Soft facing for the jaw of a sprue gripper. Datum: the middle one of three holes in the jaw's flat gripping face.

- The face is 8 mm wide and ends 10.5 mm from the datum toward the jaw's tip. Toward the tail it is flat for 8.8 mm, then a 2.1 mm radius rises into a tooth. Within 2.5 mm of the third hole's axis this radius is cut away.
- The holes are 7.5 mm apart along the jaw. Each is 4.2 mm in diameter for the first 1.5 mm, with a small lead-in, then 5 mm to the jaw's sloping back. The back lies 4.4 mm deep at the tip hole, 6.4 mm at the middle one and 8.4 mm at the third.
- When the jaws are shut, their faces stand 3.2 mm apart and the two pads should just meet.
- Sprues are 4 to 8 mm thick, at up to 80 °C, gripped with about 23 N, or 35 N at peak air pressure.
- A fitter changes the pad by hand, without glue.
- 1,600 a year.

Silicone stands the heat and grips without marking. The pad measures 20 × 7.8 mm. Its 1.45 mm body and 0.15 mm ribs add up to 1.6 mm, half the gap between the shut jaws. Thirteen ribs, 1.3 mm apart, lie across the jaw to resist a sprue sliding out toward the tip.

The pad's tail end reaches 10 mm from the datum, 1.2 mm past the flat. A square back edge would overlap the radius under the tooth there by up to 0.36 mm, and the end would not lie flat. So that edge has a bevel 1.2 mm long and 0.4 mm deep across the pad's whole width, behind the stud as well as beside it; only the stud's 4 mm root stays whole. The tool's stud half forms it.

Three 4 mm studs hold it. Each has a 4.9 mm barb that squeezes through the 4.2 mm hole and opens out behind the thin floor. The barb sits right behind that floor, 1.5 mm from the pad, where a thumb can push it home while the stud's nose goes ahead freely.

The jaw's back slopes, so the studs are 3.6, 5.6 and 7.6 mm long, and each ends 0.8 mm below the surface. The pad is compression moulded in a tool that parts at its back, and the soft barbs strip out of it without side cores.

The part in OpenSCAD (millimetres):

```openscad
// Jaw pad. Its back lies on z = 0, its studs point up, its length runs along x.

$fn = 96;

EDGE = 0.5;
JAW_SWING = 15;
JAW_L = 37.5;
JAW_TIP = 3.6;
STUD_Z = 19.5;
STUD_PITCH = 7.5;
STUDS = 3;
STUD_UNDER = 0.8;
STUD_NECK = 1.5;
PAD_W = 7.8;
PAD_L = 20;
PAD_T = 1.45;
PAD_R = 1.2;
PAD_EDGE_R = 0.7;
PAD_BEVEL_L = 1.2;  // at the tail end of the back, clear of the radius under the jaw's tooth
PAD_BEVEL = 0.4;
PAD_RIB = 0.15;
PAD_RIB_R = 0.7;
PAD_RIB_PITCH = 1.3;
PAD_RIBS = 13;
PAD_STUD_D = 4;
PAD_BARB_D = 4.9;  // close to the pad, where a thumb pushes it home; the stud's nose goes ahead freely
PAD_BARB_LAND = 0.3;
PAD_BARB = 1.1;
eps = 0.01;

stud_heights = [for (k = [0 : STUDS - 1]) STUD_Z + k * STUD_PITCH];

// Points of a quarter circle, counterclockwise from the angle start
function quarter(centre, radius, start) =
    let (steps = $fn / 4)
    [for (i = [0 : steps])
        let (a = start + 90 * i / steps)
        centre + radius * [cos(a), sin(a)]];

// The plate, with its lower edge rounded
module plate() {
    hull()
        for (x = [-1, 1], y = [-1, 1])
            translate([x * (PAD_L / 2 - PAD_R), y * (PAD_W / 2 - PAD_R), 0])
                rotate_extrude()
                    polygon(concat(
                        [[0, 0], [0, -PAD_T]],
                        quarter([PAD_R - PAD_EDGE_R, PAD_EDGE_R - PAD_T], PAD_EDGE_R, -90),
                        [[PAD_R, 0]]
                    ));
}

module ribs() {
    for (i = [0 : PAD_RIBS - 1])
        translate([(i - (PAD_RIBS - 1) / 2) * PAD_RIB_PITCH, 0, PAD_RIB_R - PAD_T - PAD_RIB])
            rotate([90, 0, 0])
                cylinder(r = PAD_RIB_R, h = PAD_W - 2 * PAD_R, center = true);
}

module bevel() {
    tail = PAD_L / 2;
    rotate([90, 0, 0])
        linear_extrude(2 * PAD_W, center = true)
            polygon([
                [tail - PAD_BEVEL_L, 0],
                [tail + PAD_BEVEL_L, -2 * PAD_BEVEL],  // the cut runs on past the end
                [tail + PAD_BEVEL_L, eps],
                [tail - PAD_BEVEL_L, eps]
            ]);
}

module stud(nose) {
    r = PAD_STUD_D / 2;
    barb = PAD_BARB_D / 2;
    // Each root starts inside the pad, so that the bevel leaves no gap under it
    rotate_extrude()
        polygon(concat(
            [
                [0, -PAD_BEVEL],
                [r, -PAD_BEVEL],
                [r, STUD_NECK],
                [barb, STUD_NECK],
                [barb, STUD_NECK + PAD_BARB_LAND],
                [r, STUD_NECK + PAD_BARB]
            ],
            quarter([r - EDGE, nose - EDGE], EDGE, 0),
            [[0, nose]]
        ));
}

module pad() {
    difference() {
        union() {
            plate();
            ribs();
        }
        bevel();
    }
    for (z = stud_heights)
        translate([stud_heights[1] - z, 0, 0])
            stud(JAW_TIP + (JAW_L - z) * tan(JAW_SWING) - STUD_UNDER);
}

pad();
```
